Each of a window robot's two discs is turned by a worm. This part takes the worm's motion and carries the disc below. Datum: glass z = 0, disc axis, mm.

- Worm: greased brass, one start, right-handed, lead 2.2, pressure angle 20°, pitch diameter 8, tip 9.4; its thread is thinned to 0.91 at the pitch diameter, which gives the backlash. Axis at z 33, 25.05 from the disc axis; ratio 60:1. It is lowered into mesh from above.
- Torque 0.9 N m running, 1.5 N m peak, both ways, at 70 rpm; up to 27 N thrust upward.
- Bearings: bore 12 at z 19-24; bore 8 at z 35.5-40.5, its seat 20 across, hanging down to z 35.5.
- Disc: socket 12.1 across with flats 9.1 apart, z 11-18. M3 screw from below into a 4 x 5 brass insert.
- Gear case: room 45.2 across from z 25.7; hole 17.6 in its floor, down to z 24.
- Up to 40 K warmer than at assembly.
- 200,000 a year.

At peak the teeth carry 1.5 / 0.021 = 71 N while they slide on greased brass. Acetal suits that contact, and injection moulding makes gear, hub and spigot in one piece, so they stay true to each other.

Sixty teeth of module 0.7 give a 42 mm pitch circle. The face is 6 mm wide, z 30-36. Below the worm's axis the teeth wrap round it, which spreads the load over two or three of them. From about 1 mm above it both flanks run straight up, so the worm drops in and the mould draws without turning.

Between worm tip and tooth root I leave 0.3 mm. Heating by 40 K grows the 21 mm radius by about 0.09 mm.

The web is 2 mm thick and recessed, 1.5 mm clear of the upper bearing's seat. Six ribs brace it and stand on the lower bearing's inner ring. A step under the upper bearing passes on the thrust. Two flats 9 mm apart drive the disc, and the hub is hollow above them, which avoids a thick core.

CAD program (CadQuery, mm):

```python
"""Worm wheel. Half-throated: two or three teeth at a time bear along lines 2.5 to 4 long, at 30 to 40 MPa under the rated torque."""

import math
import cadquery as cq

MODULE, TEETH, PRESSURE, FACE, MESH_PLAY = 0.7, 60, 20.0, 6.0, 0.05  # MESH_PLAY is added to the centre distance
WORM_PITCH_D = 8.0
LEAD = 2.2
ROOT_CLEAR = 0.3  # between the worm's tip and the wheel's root; the warm wheel grows into it and into the backlash
WORM_D = WORM_PITCH_D + 2 * MODULE
CENTRES = (MODULE * TEETH + WORM_PITCH_D) / 2 + MESH_PLAY
Z_WORM = 33.0
HUB_BEARING = (12, 21, 5)
TOP_BEARING = (8, 16, 5)
HUB_TIGHT = 0.05  # the hub's oversize in its bearings
Z_HUB_END, Z_HUB_BEARING, Z_TOP_BEARING, HUB_FLATS, INSERT_D = 11.0, 19.0, 35.5, 9.0, 4.0
Z_CASE = Z_HUB_BEARING + HUB_BEARING[2]


def sin(degrees):
    return math.sin(math.radians(degrees))


def cos(degrees):
    return math.cos(math.radians(degrees))


def tan(degrees):
    return math.tan(math.radians(degrees))


def polar(r, degrees):
    return r * cos(degrees), r * sin(degrees)


def level(z):
    return cq.Workplane("XY", origin=(0, 0, z))


def peg(d, root, tip, draft=1.0):
    """A boss or a cored hole along z: d across at its root, drafted toward its tip."""
    high, start, along = abs(tip - root), cq.Vector(0, 0, root), cq.Vector(0, 0, tip - root)
    if draft:
        return cq.Solid.makeCone(d / 2, d / 2 - high * tan(draft), high, start, along)
    return cq.Solid.makeCylinder(d / 2, high, start, along)


def rib(x, y, root, tip, draft=0.6):
    """A rib along z, x by y at its root."""
    slim = 2 * abs(tip - root) * tan(draft)
    return level(root).rect(x, y).workplane(offset=tip - root).rect(x - slim, y - slim).loft(ruled=True)


def turned(*points):
    """The points (r, z), revolved about z."""
    return cq.Workplane("XZ").polyline(points).close().revolve(360, (0, 0, 0), (0, 1, 0))


def tooth_gap(depth):
    """The section of the gap that follows the tooth on -y, depth below the worm's axis.
    Each flank is the involute that mates with the worm's thread at this level, so the teeth wrap under the worm and lean with its lead.
    From the level at which it stands back farthest, a flank runs straight up: the mould draws off, and the worm drops in from above."""
    pitch, screw = MODULE * TEETH / 2, LEAD / math.tau
    reach = CENTRES - pitch
    root = CENTRES - math.sqrt((WORM_D / 2 + ROOT_CLEAR) ** 2 - max(depth, 0) ** 2)

    def flank(side):
        s = max(depth, side * screw / tan(PRESSURE))
        radius = math.hypot(reach, s)
        half = LEAD / 4 + (radius - reach) * tan(PRESSURE) - side * screw * math.atan2(s, reach)
        base = pitch * math.cos(math.atan(tan(PRESSURE) * reach / radius + side * screw * s / radius**2))
        involute = lambda r: math.sqrt((r / base) ** 2 - 1) - math.acos(base / r)
        middle = -90 if side > 0 else -90 + 360 / TEETH
        return [polar(r, middle + side * math.degrees(half / pitch + involute(pitch) - involute(r))) for r in (root, pitch + MODULE * 0.6, pitch + MODULE * 1.6)]

    one, other = flank(1), flank(-1)
    return (
        level(Z_WORM - depth)
        .moveTo(*one[0])
        .threePointArc(one[1], one[2])
        .lineTo(*other[2])
        .threePointArc(other[1], other[0])
        .close()
        .val()
    )


GEAR_RIM_R = MODULE * TEETH / 2 - 3.2

low, high, tip = Z_WORM - FACE / 2, Z_WORM + FACE / 2, MODULE * (TEETH / 2 + 1)
hub, spigot, shoulder = (HUB_BEARING[0] + HUB_TIGHT) / 2, (TOP_BEARING[0] + HUB_TIGHT) / 2, Z_CASE

# the blank's rim flares under the worm
wheel = (
    cq.Workplane("XZ")
    .moveTo(tip + MODULE / 2, low)
    .lineTo(0, low)
    .lineTo(0, high)
    .lineTo(tip, high)
    .lineTo(tip, Z_WORM)
    .tangentArcPoint((tip + MODULE / 2, low), relative=False)
    .close()
    .revolve(360, (0, 0, 0), (0, 1, 0))
)
gap = cq.Solid.makeLoft([tooth_gap(FACE * k / 6) for k in range(-3, 4)])
gaps = cq.Workplane("XY").polarArray(0, 0, 360, TEETH).eachpoint(lambda loc: gap.moved(loc))
wheel = wheel.cut(gaps)
wheel = wheel.cut(peg(2 * GEAR_RIM_R, low, Z_WORM - 1, 3)).cut(peg(2 * GEAR_RIM_R, high, Z_WORM + 1, 3))

top = Z_TOP_BEARING + TOP_BEARING[2] - 0.2
wheel = wheel.union(
    turned((0, Z_HUB_END), (hub - 0.7, Z_HUB_END), (hub - 0.2, Z_HUB_END + 0.5), (hub - 0.1, Z_HUB_BEARING - 0.5), (hub, Z_HUB_BEARING), (hub, shoulder), (hub + 0.15, Z_WORM - 1),
           (spigot + 1.2, Z_WORM + 1), (spigot + 1.1, Z_TOP_BEARING), (spigot, Z_TOP_BEARING), (spigot, top - 0.4), (spigot - 0.3, top), (0, top))
)

# six ribs, whose feet stand on the lower bearing's inner ring
one_rib = rib(8, 1.6, Z_WORM - 1, shoulder).val()
ribs = cq.Workplane("XY").polarArray(hub + 2, 0, 360, 6).eachpoint(lambda loc: one_rib.moved(loc))
wheel = wheel.union(
    turned((0, shoulder), (hub + 1.3, shoulder), (hub + 5.5, Z_WORM - 1), (0, Z_WORM - 1)).intersect(ribs)
)

# two flats drive the disc
flat = (
    cq.Workplane("XZ")
    .polyline([(HUB_FLATS / 2 - 0.1, Z_HUB_END), (hub + 1, Z_HUB_END), (hub + 1, Z_HUB_BEARING - 0.5), (HUB_FLATS / 2, Z_HUB_BEARING - 0.5)])
    .close()
    .extrude(hub, both=True)
)
wheel = wheel.cut(flat).cut(flat.mirror("YZ"))
wheel = wheel.cut(peg(5.3, top, Z_HUB_END + 7, 0.6)).cut(peg(INSERT_D - 0.08, Z_HUB_END, Z_HUB_END + 7, 0))

result = wheel
```
